The copper coil of a 2400 V induction furnace must keep its turns apart while the furnace shakes, heats and tilts. Upright insulating members round the coil do this; this one stands at the front.

Heights are from the furnace's floor, on which it stands:
- 18 live turns, each with an M10 stud pointing outward, at 198 mm and every 54 mm up to 1116 mm. A further stud, on a cooling turn that isn't part of the winding, is at 1183 mm.
- Each stud has a flat head, 28 mm across, to bear on, and 50 mm of thread beyond it. The locknuts are 13.5 mm high.
- A ring of refractory lies on the coil at 1198 mm and is pressed down with 39 kN. Count on one sixth of that.
- The coil is water-cooled; nearby steel is warm, and there is a strong 450 Hz field.

One per furnace, 60 a year.

Metal is out, because of the voltage and the field. Glass-epoxy laminate, G10, insulates, stays stiff when warm and is sold as bar, so the stay is sawn and drilled in a jig.

- **Length:** 1198, flush with the coil's top, so the stay can share the ring's pressure.
- **Thickness:** 35. With a 13.5 nut that uses 48.5 of the stud's 50.
- **Width:** 45, which covers the 28 heads and leaves 17 beside each hole.
- **Holes:** nineteen of 11, one for every stud, so each turn is held separately.

A sixth of 39 kN is 6.5 kN. Across a hole, (45 − 11) × 35 = 1190 mm² bears it with 5.5 MPa. The studs also stop the bar from buckling. Neighbouring stud heads on the turns stay 26 apart along its face, with about 133 V between them.

The part in build123d (millimetres):

```python
"""Front stay. y points up, and y = 0 is its half height, 599 above the floor; z = 0 is the face that bears on the stud heads."""

from build123d import *

COIL_TUBE = (30, 30, 4, 0)
METRIC = {4: (7, 2.8, 3.2, 0.7, 4.5), 5: (8, 3.5, 4.7, 0.8, 5.5), 6: (10, 4, 5.2, 1, 6.6), 8: (13, 5.3, 6.8, 1.25, 9),
          10: (16, 6.4, 8.4, 1.5, 11), 12: (18, 7.5, 10.8, 1.75, 13.5), 16: (24, 10, 14.8, 2, 18), 20: (30, 12.5, 18, 2.5, 22), 24: (36, 15, 21.5, 3, 26)}
FLOOR_Z = 700
FIRST_POST, POST_STEP = 31.5, 38
COIL_TOP = 1843
COIL_PITCH = 54
BAR_TURNS = 2  # from one 6 m length of tube
END_TURNS, MID_TURNS = 2 * BAR_TURNS, 2 * BAR_TURNS + 1
TURNS = 2 * (END_TURNS + MID_TURNS)
COIL_START = 2.5
COOLING_Z = 1883
STACK_TOP = COOLING_Z + COIL_TUBE[1] / 2
STAY = (45, 35)
STAYS = {"Rear stay": 0, "Right rear stay": FIRST_POST + POST_STEP / 2, "Right front stay": 180 - FIRST_POST - POST_STEP / 2,
         "Front stay": 180, "Left front stay": 180 + FIRST_POST + POST_STEP / 2, "Left rear stay": 360 - FIRST_POST - POST_STEP / 2}
STUD_D = 10


def coil_z(angle):
    """Height of the conductor's middle, so many degrees down the helix."""
    return COIL_TOP - COIL_PITCH * angle / 360


def stud_angles(stay):
    """Where the helix passes a stay."""
    return [a for k in range(TURNS + 1) if COIL_START < (a := stay + 360 * k) < 360 * TURNS - COIL_START]


def clear(thread):
    return METRIC[thread][4]


def plate(wide, high, thick, holes=(), corner=0):
    """A rectangular plate centred on z, from z = 0 up; holes: (x, y, d)."""
    with BuildPart() as flat:
        with BuildSketch():
            RectangleRounded(wide, high, corner) if corner else Rectangle(wide, high)
            for x, y, d in holes:
                with Locations((x, y)):
                    Circle(d / 2, mode=Mode.SUBTRACT)
        extrude(amount=thick)
    return flat.part


STAY_H = STACK_TOP - FLOOR_Z


def stud_heights(name):
    return [COOLING_Z, *map(coil_z, stud_angles(STAYS[name]))]


def stay_holes(name):
    """The rear stay's last hole stays empty, since the coil ends short of it."""
    empty = [coil_z(360 * TURNS)] if name == "Rear stay" else []
    return [(0, z - FLOOR_Z - STAY_H / 2, clear(STUD_D)) for z in stud_heights(name) + empty]


name = "Front stay"

result = plate(STAY[0], STAY_H, STAY[1], stay_holes(name))
```
